This pin links a lift actuator to its lever and is the most highly loaded small part in the mower. 800 a year. It can only be held from one side. Measured inboard from the lever's outer face, there is an M10 thread through lever and boss from 0 to 18 mm. The actuator's eye, bore 8.1 mm, lies from 19 to 37 mm and must turn on the pin and be kept on it. A clevis on the next lever stands at 46 mm; don't touch it. The actuator pushes square to the pin with 1,500 N in normal lifting. If the deck is backed into a stump at its lowest setting, that becomes 2,550 N. The pin must come out with ordinary tools after years in the wet.

Held at one side only, the pin is a short cantilever. It screws right through lever and boss and carries the eye on a plain 7.95 mm end. The eye's middle is 10 mm from the boss.

The section modulus there is 49 mm³, so 1,500 N gives about 304 MPa and the stump case about 517 MPa. Normalised C45, yielding near 340 MPa, would stay bent. The pin is therefore turned from quenched and tempered 42CrMo4, which yields near 900 MPa at this size.

An E-clip in a 6 mm groove just past 38 mm keeps the eye on, with 1 mm of play each side. The groove lies beyond the load, where it weakens nothing. The tip ends at 41.5 mm, short of the clevis.

The head is left from the 14 mm hexagon bar, for a normal spanner. An undercut beneath it lets the thread seat fully. Zinc plating keeps it removable.

The part in CadQuery (millimetres):

```python
"""Eye pin. An M10 screw whose plain end carries the actuator's rod; the origin lies under the head."""

import math

import cadquery as cq

E_CLIP = {6: (12, 0.7), 10: (20, 1.2)}
HEAVY = 6  # levers and lugs
RAIL_X = 275
OUTER_X = 297
PIN_PLAY = 0.05
END_PLAY = 0.5
PIN_END = 3.5  # beyond the grip, with the clip's groove
ROD_END_W = 18
EYE_BOSS_L = OUTER_X - RAIL_X - ROD_END_W / 2 - 2 * END_PLAY
EYE_AF, EYE_HEAD, EYE_THREAD_L = 14, 6, HEAVY + EYE_BOSS_L
EYE_GRIP = OUTER_X + HEAVY - RAIL_X + ROD_END_W / 2 + 2 * END_PLAY


def turned(*profile):
    """Half a section, (diameter, z) corner by corner, revolved about z."""
    return (
        cq.Workplane("XZ")
        .polyline([(diameter / 2, z) for diameter, z in profile])
        .close()
        .revolve(360, (0, 0), (0, 1))
    )


def clip_end(d, grip, groove):
    """Corners of a pin from its grip to its tip: an E-clip's groove and a lead-in."""
    far, tip = grip + E_CLIP[groove][1] + 0.05, grip + PIN_END
    return [(d, grip), (groove, grip), (groove, far), (d, far), (d, tip - 0.6), (d - 1.2, tip), (0, tip)]


d = 8 - PIN_PLAY
head = cq.Workplane("XY").polygon(6, EYE_AF / math.cos(math.pi / 6)).extrude(-EYE_HEAD)
shank = turned((0, 0), (7.8, 0), (7.8, 2), (10, 2), (10, EYE_THREAD_L - 1), (d, EYE_THREAD_L), *clip_end(d, EYE_GRIP, 6))

result = head.union(shank)
```
